A carrying handle for a pool robot, on the sloping end of its shell.

- Datum: the plane of two flat seats on the shell, their centres 193 mm apart. Each seat is a raised flat, 44.5 × 27.5 mm.
- One 4.2 mm thread-forming screw comes through each seat's centre from inside the shell and stands 20.5 mm out of it.
- A wet adult hand must close round the handle with all four fingers.
- Load: 220 N when the robot is snatched from the water still full. The pull leans 41° from the seats' normal, across the line between them.
- Lies in sun and chlorinated water for years, 0 to 45 °C.
- It is the piece the buyer touches first, so no screw may show from outside.
- 20,000 a year.

The two seats set the form: a leg on each, 43 × 26 mm, and a gently arched grip between them. The opening is nearly 150 mm wide and 38 mm high at its middle, enough for four fingers.

ASA keeps its colour and toughness in the sun. A solid grip would sink and cool slowly, so it is cored from the shell's side to walls of 2.8 mm, with thin cross ribs. Outside it is 18 mm high and about 25 mm thick, with its upper edges rounded to 9.5 mm. The fingers pull on the lower edges of its 2.8 mm walls, and 220 N on square edges would hurt them. So these edges are rounded to 1 mm, and the cross ribs stop 2 mm above them.

With its ends taken as hinged over 150 mm, the 220 N bends this open section with about 23 MPa in both directions together, roughly half of what ASA yields at.

Each leg has a boss for its screw. The first 7 mm of the hole is wider than the screw, so the thread bites deep in the boss and doesn't burst its mouth. The handle is moulded along its legs, and one core forms the room under the grip.

CAD program (build123d, mm):

```python
"""Handle."""

from math import radians, tan
from build123d import *

BOSS_D = 8.6
PILOT_D = 3.4
HANDLE_W, LEG_W, HANDLE_T, HANDLE_WALL = 236, 43, 26, 2.8
GRIP_TOP, GRIP_R, GRIP_END_R, GRIP_UNDER, GRIP_UNDER_R, LEG_R = 56, 420, 24, 38, 400, 8.5
GRIP_RIBS = (-45, -15, 15, 45)
GRIP_EDGE_R, RIB_BACK = 1, 2  # the fingers pull on the lower edges of the grip's walls; the ribs stop short of them
LEG_X = (HANDLE_W - LEG_W) / 2
BOTH = (1, -1)


def rise(angle):
    return tan(radians(angle))


def face(points, plane=Plane.XZ):
    """A flat outline through (a, b), or (a, b, corner radius)."""
    clockwise = sum(p[0] * q[1] - p[1] * q[0] for p, q in zip(points, [*points[1:], points[0]])) < 0
    shape = Face(Wire.make_polygon([(p[0], p[1], 0) for p in (points[::-1] if clockwise else points)]))
    for a, b, *radius in points:
        if radius:
            shape = shape.fillet_2d(radius[0], [shape.vertices().sort_by_distance((a, b, 0))[0]])
    return plane * (shape if shape.normal_at().Z > 0 else -shape)


def mirrored(half):
    """An outline's points from those of its right half."""
    return half + [(-p[0], *p[1:]) for p in half[::-1] if p[0]]


def post(at, d, length, draft=0.6):
    """A boss or pin that is d across at z = 0 of its place, and grows upward with its draft."""
    return at * Solid.make_cone(d / 2, d / 2 + length * rise(draft), length)


def pilot(at, depth, d=PILOT_D):
    """The cored hole for a thread-forming screw, from its mouth upward."""
    return post(at, d + 0.15, depth, -0.55)


def rib(points, plane, thick, tip, draft=0.5):
    """A rib on an upright plane: so thick at the height of its tip, thicker toward its root."""
    heights = [p[1] for p in points]
    wedge = face([(k * (thick / 2 + abs(h - tip) * rise(draft)), h) for k, h in ((1, min(heights) - 1), (1, max(heights) + 1), (-1, max(heights) + 1), (-1, min(heights) - 1))],
                 Plane(plane.origin - plane.x_dir * 400, -plane.z_dir, plane.x_dir))
    return Solid.extrude(face(points, plane.offset(-5)), plane.z_dir * 10) & Solid.extrude(wedge, plane.x_dir * 800)


def creases(part, where):
    """The edges at which two faces meet at an angle, chosen by their middle."""
    sides = {}
    for side in part.faces():
        for edge in side.edges():
            sides.setdefault(edge, []).append(side)
    return [e for e, two in sides.items() if len(two) == 2 and where(e @ 0.5) and two[0].normal_at(e @ 0.5).get_angle(two[1].normal_at(e @ 0.5)) > 6]


def handle_body(t):
    """The handle's outside (t = 0), or the room that is cored out of it from the shell's side."""
    with BuildPart() as body:
        with BuildSketch(Plane.XY.offset(-t)):
            RectangleRounded(HANDLE_W - 2 * t, HANDLE_T - 2 * t, 11 - t)
        extrude(amount=70, taper=0.8)
        with BuildSketch(Plane.XZ) as arch:
            with Locations((0, GRIP_TOP - GRIP_R)):
                Circle(GRIP_R - t)
            Rectangle(HANDLE_W + 2 - 2 * t, 130, mode=Mode.INTERSECT)
            fillet(arch.vertices().filter_by(lambda v: v.Y > 0 and abs(v.X) > 50), GRIP_END_R - t)
        extrude(amount=30, both=True, mode=Mode.INTERSECT)
        fillet(creases(body.part, lambda p: p.Z > 10), 9.5 - t)
    return body.part


def between_legs(grow, draft):
    """The room between the legs, whose inner corners are rounded; it narrows upward by its draft."""
    x, y = HANDLE_W / 2 - LEG_W + grow, HANDLE_T / 2 + 0.5 - grow
    side = [(x + 9, -60), (x + 9, -y), (x, -y, LEG_R - grow), (x, y, LEG_R - grow), (x + 9, y), (x + 9, 60)]
    return Solid.extrude_taper(face(mirrored(side), Plane.XY.offset(-5)), (0, 0, 65), draft)


def under_grip():
    """The room under the grip: an arch with a groove for each wall's lower end, which rounds its edges. The grooves' sides lean, to meet the drafted walls all along the arch."""
    r, inner, outer = GRIP_UNDER_R, HANDLE_T / 2 - HANDLE_WALL - 0.3, HANDLE_T / 2 - 0.7
    lean, high = RIB_BACK * rise(10), r + RIB_BACK
    half = [(inner - lean, high), (inner, r, GRIP_EDGE_R), (outer, r, GRIP_EDGE_R), (outer + lean, high), (70, high), (70, 0)]
    return between_legs(-0.4, 0.6) & Pos(0, 0, GRIP_UNDER - r) * Rot(0, 90, 0) * Solid.revolve(face(mirrored(half), Plane.YZ), 360, Axis.Y)


with BuildPart() as room:  # cored, ribbed and bossed
    add(handle_body(HANDLE_WALL))
    add(between_legs(1.2, -0.55) - between_legs(-0.4, 0.6), mode=Mode.SUBTRACT)
    add([post(Pos(k * LEG_X, 0, -5), BOSS_D + 0.4, 60) for k in BOTH], mode=Mode.SUBTRACT)
    add([rib([(-15, -5), (15, -5), (15, 60), (-15, 60)], Plane.YZ.offset(x), 1, 0) for x in (-LEG_X, *GRIP_RIBS, LEG_X)], mode=Mode.SUBTRACT)
with BuildPart() as handle:
    add(handle_body(0))
    add(room.part, mode=Mode.SUBTRACT)
    add(under_grip(), mode=Mode.SUBTRACT)
    for k in BOTH:
        add([pilot(Pos(k * LEG_X, 0, 0), 7, 5.2), pilot(Pos(k * LEG_X, 0, 7), 34)], mode=Mode.SUBTRACT)

result = handle.part
```
